Please design the plate that joins a steering bearing to the end of a wheel beam on an outdoor gantry robot. Datum: the steering axis and the plate's underside.

- Below: the bearing's outer ring, 384 mm across, with eight M12 threads on a 168 mm radius, the first at 22.5 degrees. It needs 1 mm of resin over and around it, and must be located sideways.
- Above: a round wall of 207 mm inside and 212 mm outside radius, and a beam 220 mm wide that ends 172 mm short of the axis. Both are welded on.
- Cables drop through the middle and need a way of about 190 mm.
- A gear guard of 221 mm outside radius ends 3 mm below and must be roofed against rain.

Load: 5.6 kN upward and a tipping moment of 2.3 kN m. Water must not stand inside the round wall. We need 160 a year.

The bearing needs a flat, located seat, but milling the finished beam would be costly. I cut a loose plate from 15 mm S235 by laser and mill only the seat, before welding. The recess is 386 mm across and 2 mm deep, which leaves 1 mm for resin all round the ring.

The disc has a radius of 225 mm, so it overhangs the guard by 4 mm. A tongue 180 mm wide reaches 280 mm from the axis and laps 108 mm under the beam for welding.

The tipping moment and the lift together put about 31 N/mm on the bolt circle. With 39 mm to the round wall, where the plate has its full 15 mm, that bends the plate to 6 × 31 × 39 / 15² = 32 MPa, far below the 235 MPa at which S235 yields.

The bolt holes are 13.5 mm and the cable way is 192 mm. Four 6.6 mm holes at 200 mm radius drain the space above, and hold the plate down while it is milled.

The part in FreeCAD (millimetres):

```python
"""Drum floor. The tongue on -y lies under the beam."""

import math
import FreeCAD as App
import Part
from FreeCAD import Vector


def sin(a):
    return math.sin(math.radians(a))


def cos(a):
    return math.cos(math.radians(a))


def polar(r, a):
    return r * cos(a), r * sin(a)


def ring(r, count, first=0):
    return [polar(r, first + 360 * k / count) for k in range(count)]


CLEAR = {3: 3.4, 4: 4.5, 5: 5.5, 6: 6.6, 8: 9, 10: 11, 12: 13.5, 14: 15.5, 16: 17.5}
OUTER_BOLTS = ring(168, 8, 22.5)
OUTER_SPIGOT = 384
RING_SEAT = 2
RING_WAY = 192
RING_BED = 1  # resin over and round the ring takes up what the plate warps in welding
EAVE_R = 225
DRUM_FLOOR_T = 15
DRUM_DRAINS = ring(200, 4, 45)  # they also take the screws that hold the floor for milling


def rod(d, z0, z1, at=(0, 0)):
    """A cylinder along z."""
    return Part.makeCylinder(d / 2, z1 - z0, Vector(*at, z0))


tongue = Part.makeBox(180, 280, DRUM_FLOOR_T, Vector(-90, -280, 0))
corners = [
    e for e in tongue.Edges
    if e.BoundBox.ZLength > DRUM_FLOOR_T / 2 and e.CenterOfMass.y < -279
]
tongue = tongue.makeFillet(20, corners)

floor = rod(2 * EAVE_R, 0, DRUM_FLOOR_T).fuse(tongue).removeSplitter()

holes = [rod(RING_WAY, 0, DRUM_FLOOR_T)]
holes += [rod(CLEAR[12], 0, DRUM_FLOOR_T, p) for p in OUTER_BOLTS]
holes += [rod(CLEAR[6], 0, DRUM_FLOOR_T, p) for p in DRUM_DRAINS]
floor = floor.cut(holes)
floor = floor.cut(rod(OUTER_SPIGOT + 2 * RING_BED, 0, RING_SEAT))

result = floor.removeSplitter()
Part.show(result)
```
